A drone's 1.2 kg battery slides forward into rails under the belly, and this bolt, carried in the pack's rear cap, stops it from sliding back out.

Datum: the pack's top face and the centre of the bolt's upright shaft, in mm. The shaft is 12.4 wide and 8.4 fore and aft, with its floor 19.2 down. On the aircraft a 3 mm keeper plate lies from 0.5 to 3.5 above the pack, its front edge 4.7 behind the shaft's centre; nothing may rise above 3.5. As the pack goes in, the keeper must push the bolt down by itself.

A spring 4 across stands below the bolt, its upper end 10.2 down. A thumb slider is screwed to the bolt's rear face by one M3 screw, 6.2 down, and draws it down by 3.5.

Allow 3 g on the pack, and dust. 60 a year.

Dust rules out grease, so the bolt is acetal, which slides dry in its shaft. At 60 a year it is milled from bar.

It measures 12 x 8 x 18 mm, with 0.2 mm of play on each side. At rest it stands 2.8 mm above the pack and so overlaps the keeper by 2.3 mm. The 3.5 mm stroke takes it 1.2 mm below the keeper. At 3 g the pack pulls with 35 N on 12 x 2.3 mm, 1.3 MPa, which acetal carries easily.

The front top edge has a 2.8 mm bevel at 45°. It starts 0.5 mm below the keeper's underside, so the keeper always meets the slope and presses the bolt down. The rear face stays square, because a slope there would let the pack push its way out.

A pocket 4.5 mm wide and 5 deep guides the spring. The M3 thread crosses 9 mm up, leaving 2.5 mm of material above the pocket.

CAD program (build123d, mm):

```python
"""Battery bolt, upright, from the centre of its underside, which at rest lies 15.2 below the pack's top face. Its front looks to -y."""

from build123d import *

CUT = Mode.SUBTRACT
BOLT_W = 12
BOLT_T = 8
BOLT_H = 18
BOLT_KNOB = 9
SPRING_D = 4
BOLT_SPRING_HOLE = 5


def rod(start, end, d, mode=Mode.ADD):
    start, end = Vector(start), Vector(end)
    with Locations(Plane((start + end) / 2, z_dir=end - start)):
        Cylinder(d / 2, (end - start).length, mode=mode)


def bosses(places, d, z0, z1, mode=Mode.ADD):
    with Locations(*[(x, y, (z0 + z1) / 2) for x, y in places]):
        Cylinder(d / 2, abs(z1 - z0), mode=mode)


def holes(places, d, z0, z1):
    bosses(places, d, z0, z1, CUT)


def prism(points, start, end, plane=Plane.XY, radius=0, mode=Mode.ADD):
    with BuildSketch(plane.offset(start)) as section:
        Polygon(*points, align=None)
        if radius:
            fillet(section.vertices(), radius)
    extrude(section.sketch, amount=end - start, dir=plane.z_dir, mode=mode)


O = [(0, 0)]

half = BOLT_T / 2
with BuildPart() as bolt:
    prism([(-half, 0), (half, 0), (half, BOLT_H), (2.8 - half, BOLT_H), (-half, BOLT_H - 2.8)], -BOLT_W / 2, BOLT_W / 2, Plane.YZ)
    holes(O, SPRING_D + 0.5, 0, BOLT_SPRING_HOLE)
    rod((0, -half, BOLT_KNOB), (0, half, BOLT_KNOB), 3, CUT)

result = bolt.part
```
